Ten of these slide in the slots of a pump rotor and seal against the cam round it, so 600,000 are needed a year. The rotor is 36.4 mm across and 14.975 mm wide, running between flat faces 15.00 mm apart; its slots are 1.60 mm wide and end in 2.6 mm round holes centred 10.5 mm from the axis. The cam's radius changes between 18.5 and 21.5 mm along a cosine within 54° of turn, at up to 7,500 rpm, and oil at up to 10.3 MPa presses under each piece and, while it seals, on one side of it.

The piece slides and rubs on every face but its foot, so it is tool steel O1, blanked from strip, hardened and ground all over. At 1.58 mm thick it has 0.02 mm of play in the slot, and it is as wide as the rotor.

Its height is 8.6 mm. At the cam's smallest radius the foot still clears the round slot end by 0.4 mm; at the largest, 3.3 mm projects and 5.3 mm stays guided. Pressure on the projecting part bends it with 10.3 × 3.3² / 2 = 56 N·mm per mm of width, or 135 MPa.

The tip is a crown of 2.4 mm radius. The cam's steepest slope is about 14°, and the crown reaches 19° to each side, so contact never comes to the corner.

The model, in FreeCAD:

```python
"""Vane. Its origin is the centre of the tip's crown."""

import math

import FreeCAD as App
import Part
from FreeCAD import Vector

RING_W = 15
SIDE_PLAY, SLOT_PLAY = 0.025, 0.02  # vanes are graded to the rotor
ROTOR_W = RING_W - SIDE_PLAY
SLOT_W, VANE_H, TIP_R = 1.6, 8.6, 2.4
VANE_T = SLOT_W - SLOT_PLAY

crown_x = math.sqrt(TIP_R**2 - (VANE_T / 2) ** 2)  # where the crown meets the flanks

flanks = Part.makePolygon(
    [
        Vector(crown_x, VANE_T / 2, 0),
        Vector(TIP_R - VANE_H, VANE_T / 2, 0),
        Vector(TIP_R - VANE_H, -VANE_T / 2, 0),
        Vector(crown_x, -VANE_T / 2, 0),
    ]
)
crown = Part.Arc(
    Vector(crown_x, -VANE_T / 2, 0),
    Vector(TIP_R, 0, 0),
    Vector(crown_x, VANE_T / 2, 0),
).toShape()

profile = Part.Wire(flanks.Edges + [crown])
result = Part.Face(profile).extrude(Vector(0, 0, ROTOR_W))
Part.show(result)
```
